Five M4 cap screws fasten the live brass chuck of a solar cell tester to an earthed worktop, and each must be kept from touching the brass, which stands at a few volts. Measured down from the chuck's top, every screw has a recess 13 mm across and 7.5 mm deep, then a 6 mm hole through the remaining 7.5 mm; its head is 4 mm high and bears on a steel washer 12 mm across, 1 mm thick, with a 4.3 mm bore. Cells 0.2 mm thick can slide over the recesses, so nothing may stand above the top, the screws pull with about 1 kN each, and 750 places a year have to be insulated.

A flanged bush separates the screw from the brass in both directions: the flange under the washer, the shank round the thread. It is turned from phenolic laminate rod, which creeps far less than a soft thermoplastic, so the screw stays tight. The flange bears 1,000 N on about 100 mm², or 10 MPa on average.

The flange is 2 mm thick. With washer and head the stack is 2 + 1 + 4 = 7 mm, so the head lies 0.5 mm below the chuck's top and cells slide past.

The flange measures 12.8 mm and the shank 5.8 mm, each 0.2 mm under its hole, and the bore is 4.2 mm. If all the play falls to one side, the washer moves by 0.1 + 0.1 + 0.15 = 0.35 mm and still clears the recess wall by 0.15 mm.

The shank is 7 mm long, 0.5 mm less than its hole, so the flange always seats first. A 0.5 mm chamfer leads it in.

CAD program (build123d, mm):

```python
"""Chuck bush. Z points up from the flange's underside, which lies on the recess floor, 7.5 mm below the chuck's top."""

from build123d import *

LEAD_IN = 0.5
CHUCK = (250, 240, 15)
BUSH_SEAT, BUSH_HOLE, BUSH_FLANGE, BUSH_BORE, BUSH_PLAY = (13, 7.5), 6, 2, 4.2, 0.2
BUSH_SHANK = CHUCK[2] - BUSH_SEAT[1] - 0.5


def barrel(d, z0, z1, mode=Mode.ADD):
    with Locations((0, 0, (z0 + z1) / 2)):
        Cylinder(d / 2, abs(z1 - z0), mode=mode)


with BuildPart() as bush:
    barrel(BUSH_SEAT[0] - BUSH_PLAY, 0, BUSH_FLANGE)
    barrel(BUSH_HOLE - BUSH_PLAY, -BUSH_SHANK, 0)
    chamfer(bush.edges().sort_by(Axis.Z)[0], LEAD_IN)
    Hole(BUSH_BORE / 2)

result = bush.part
```
